The left thumb of a robot hand swings 135° from straight out to across the palm's front. This block is its moving base, and it houses the servo that curls the thumb.

Origin on the swing axis z (up, toward the wrist); x outward, y toward the hand's back.

**Below:** a fixed 2 mm pin stands 2.4 high on a ledge at z = −18.3.
**Above:** the swing servo's horn, its top at z = 15.4, with an arm 16 long, 4 wide and 1.5 thick and an M2 thread on the axis. It gives 0.35 N m. The block goes on with pin and horn already in place.
**Between:** the swing servo's case, 8 wide, from z = −12.5 to 11.5. Its front ear, at z = 6.7 to 7.9, reaches 8 mm in front of the axis.
**Palm:** its front face is 4.5 mm in front of the axis.
**Thumb:** hinges on a 2 mm pin along y at (40.5, 11.5, −1), in a fork with a 6.7 mm gap, and points 9° downward. A 1.2 mm elastic cord straightens it and a 0.5 mm tendon bends its tip; both are knotted in the block and run out over the pin.
**Curl servo:** case 23.5 × 8 × 16.8, ear holes 27.2 apart; its tendon pulls up to 70 N.

Five a year.

I make the block an open box with a lid on its back, so the curl servo and its pulley go in and can be tied by hand. It is a PETG print, lying on its front face with the open side up. Outer walls and floor are 2 mm, and two posts grown from the floor carry the servo's ears.

Two lugs reach back to the swing axis. The lower turns on the pin in a 2.2 mm hole. The upper lies on the horn, whose arm fits a slot 4.2 mm wide and turns the block. The slot is deep enough for the block to enter 2.8 mm high, over the 2.4 mm pin, and then drop. Lugs and slot point 45° back, so at full swing they stand square to the palm.

The inner front corner would strike the palm, so it is bevelled by 6 mm at 45°. At 135° that face lies 4.95 mm in front of the axis and clears the palm by 0.45 mm.

The thumb's root is a grooved tongue 6.2 mm wide, its pin seat drilled to size.

The model, in CadQuery:

```python
"""Left thumb block."""

import math
import cadquery as cq

CLEAR = {2: 2.3, 2.2: 2.6, 3: 3.4, 4: 4.5, 5: 5.5, 6: 6.6, 10: 11}  # clearance holes
PILOT = {1.7: 1.45, 2.2: 1.9, 3.5: 3}  # for thread-forming screws in the prints
SLIM = dict(length=23.5, width=8, pitch=27.2, down=12, axis=4.5)
SERVO_PLAY = 0.3
LEVER_L = 16
LEVER_W = 4
LEVER_T = 1.5
PALM_WALL = 2
FINGER_W = 15
FINGER_T = 11
FINGER_R = 2.5
TONGUE_W, JOINT_PLAY, GROOVE_W, HUB_R = 6.2, 0.25, 3.2, 2.5
JOINT_GAP = FINGER_T / 2 + JOINT_PLAY
PIN_D = 2
PIN_EYE = 2.2
TENDON_D = 0.5
TENDON_OFF = HUB_R + TENDON_D / 2
LANE_RIB = (-0.2, 0.7)
LANE_RIB_R = 3.1
LANE_RIB_AT = 0.5
CORD_HOLE = 2
CORD_KNOT = 3.4
THUMB_SWING, THUMB_BEVEL, BEVEL_WALL = 135, 6, 1.5
THUMB_CRANK, THUMB_LUG_R = THUMB_SWING - 90, SLIM["width"] / 2
THUMB_JAWS = (11, 14.5)  # square jaws take the horn's arm where it passes the wall aslant, from and to along it
THUMB_X = (7, 33.5)
THUMB_Y = (-6, 19.1)
THUMB_HALF = 18
THUMB_R = 8
THUMB_ROOT = (40.5, 11.5, -1)
THUMB_DROP = 9
THUMB_SERVO, THUMB_SCREWS, THUMB_EARS_AT, THUMB_LUGS = (17.5, 8.3, -7.25), [(27, -10), (27, 10)], 6.7, (-15.8, 15.4)
THUMB_LIFT = 2.8
X, Y, Z = cq.Vector(1, 0, 0), cq.Vector(0, 1, 0), cq.Vector(0, 0, 1)


def frame(origin, z, x):
    return cq.Location(cq.Plane(origin, x, z))


def slab(xs, ys, zs, place=cq.Location()):
    """A block between limits."""
    corner = cq.Location((min(xs), min(ys), min(zs)))
    size = [max(v) - min(v) for v in (xs, ys, zs)]
    return cq.Workplane(cq.Plane(place * corner)).box(*size, centered=False)


def drum(d, z0, z1, place=cq.Location()):
    """A round boss or hole along z."""
    foot = cq.Location((0, 0, min(z0, z1)))
    return cq.Workplane(cq.Plane(place * foot)).circle(d / 2).extrude(abs(z1 - z0))


THUMB_CURL_SERVO = frame(THUMB_SERVO, Y, -Z)
THUMB_JOINT = cq.Location(THUMB_ROOT, (0, 1, 0), THUMB_DROP)


def ear_holes(servo):
    middle = servo["axis"] - servo["length"] / 2
    return [(middle + i * servo["pitch"] / 2, 0, 0) for i in (-1, 1)]


def case_room(servo, z0, z1, place, play=SERVO_PLAY):
    """The pocket for a servo's case, in the servo's frame."""
    half = servo["length"] / 2 + play
    middle = servo["axis"] - servo["length"] / 2
    side = servo["width"] / 2 + play
    return slab((middle - half, middle + half), (-side, side), (z0, z1), place)


def finger_bar(x0, x1):
    return (
        slab((x0, x1), (-FINGER_W / 2, FINGER_W / 2), (-FINGER_T / 2, FINGER_T / 2))
        .edges("|X and >Z").chamfer(1)
        .edges("|X and <Z").fillet(FINGER_R)
    )


def tongue():
    """The grooved tongue of a finger joint, about its pin. Its square back corner and the fork's stop the joint straight."""
    half = FINGER_T / 2
    groove = (
        cq.Workplane("XZ")
        .rect(3 * FINGER_T, 3 * FINGER_T)
        .circle(HUB_R)
        .extrude(GROOVE_W / 2, both=True)
    )
    return (
        slab((-JOINT_GAP - 1, half), (-TONGUE_W / 2, TONGUE_W / 2), (-half, half))
        .edges("|Y and >X and <Z").fillet(half)
        .cut(groove)
        .union(drum(2 * LANE_RIB_R, *LANE_RIB, frame((LANE_RIB_AT, 0, LANE_RIB_AT), Y, X)))
        .cut(drum(PIN_D, -half, half, frame((0, 0, 0), Y, X)))  # the pin's grooves bite here
    )


def cord_hole(depth, place):
    """Cords that start at a finger's root are knotted behind this hole."""
    return drum(CORD_HOLE, depth, -JOINT_GAP, place * frame((0, 0, CORD_KNOT), X, Y))


def add_servo_posts(body, place, height, *reach):
    """Two posts under a slim servo's ears. They reach out from their screws, one at least into a wall, which takes the tendon's pull."""
    for at, out, length in zip(ear_holes(SLIM), (-1, 1), reach):
        screw = place * cq.Location(at)
        body = body.union(slab((-2 * out, length * out), (-2.5, 2.5), (-height, 0), screw))
        body = body.cut(drum(PILOT[1.7], -6, 0, screw))
    return body.cut(case_room(SLIM, -SLIM["down"] - SERVO_PLAY, 1, place))


def make_left_thumb_block():
    """Origin on the swing axis, at the thumb's height."""
    front, back = THUMB_Y
    corner = (THUMB_X[0], front, 0)
    block = (
        slab(THUMB_X, THUMB_Y, (-THUMB_HALF, THUMB_HALF))
        .edges("|Y and >X").fillet(THUMB_R)
        .faces("<Y").edges().chamfer(1)
    )
    root = finger_bar(-JOINT_GAP - 4, -JOINT_GAP).union(tongue())
    block = block.union(root.val().moved(THUMB_JOINT))

    room = slab(
        (THUMB_X[0] + 3.5, THUMB_X[1] - PALM_WALL),
        (front + PALM_WALL, back),
        (-THUMB_HALF + PALM_WALL, THUMB_HALF - PALM_WALL),
    )
    for x, z in THUMB_SCREWS:  # the screws' bosses fill the corners
        boss = (
            cq.Workplane("XY", origin=(x + 2.5, 0, z + math.copysign(2.5, z)))
            .box(12, 3 * back, 12)
            .edges("|Y").fillet(3.5)
        )
        room = room.cut(boss)
    block = block.cut(room)

    behind = THUMB_BEVEL + BEVEL_WALL * math.sqrt(2)
    block = block.union(
        cq.Workplane("XY", origin=corner)
        .polyline([(1, 1), (behind - 1, 1), (1, behind - 1)])
        .close()
        .extrude(THUMB_HALF - 1, both=True)
    )
    block = block.cut(
        cq.Workplane("XY", origin=corner)
        .polygon(4, 2 * THUMB_BEVEL)
        .extrude(THUMB_HALF, both=True)
    )

    crank = cq.Location((0, 0, 0), (0, 0, 1), THUMB_CRANK)
    edge = THUMB_X[0] + 1
    for z0, z1 in ((-THUMB_HALF, THUMB_LUGS[0]), (THUMB_LUGS[1], THUMB_HALF)):
        lug = (
            cq.Workplane(cq.Plane(crank * cq.Location((LEVER_L / 2, 0, z0))))
            .slot2D(LEVER_L + 2 * THUMB_LUG_R, 2 * THUMB_LUG_R)
            .extrude(z1 - z0)
            .union(slab((0, edge), (0.7, 0.7 + THUMB_LUG_R), (z0, z1)))  # fills the crease at the lug's root
            .intersect(slab((-edge, edge), (-back, back), (z0, z1)))
        )
        block = block.union(lug)
    block = block.cut(drum(PIN_EYE, -THUMB_HALF, 0))
    block = block.cut(drum(CLEAR[2], 0, THUMB_HALF))

    key, sill = LEVER_W / 2 + 0.1, THUMB_LUGS[1] - LEVER_T - THUMB_LIFT - 0.3  # the horn's arm lies in this slot and turns the block
    block = block.union(slab(THUMB_JAWS, (-THUMB_LUG_R, THUMB_LUG_R), (sill, THUMB_HALF - 1), crank))
    block = block.cut(slab((THUMB_LUG_R, LEVER_L + 1), (-key, key), (sill, THUMB_LUGS[1]), crank))
    block = block.cut(drum(17.2, THUMB_EARS_AT - 3.2, THUMB_EARS_AT + 2))  # clears the swing servo's front ear
    block = add_servo_posts(block, THUMB_CURL_SERVO, THUMB_SERVO[1] - front - 1, 3, 3)

    block = block.cut(
        slab((-JOINT_GAP - 5, -JOINT_GAP), (-GROOVE_W / 2, 4), (-TENDON_OFF - TENDON_D / 2, -1), THUMB_JOINT)
    )
    block = block.cut(cord_hole(-JOINT_GAP - 5, THUMB_JOINT))
    for x, z in THUMB_SCREWS:
        block = block.cut(drum(PILOT[2.2], 0, 10, frame((x, back, z), -Y, X)))
    return block


result = make_left_thumb_block()
```
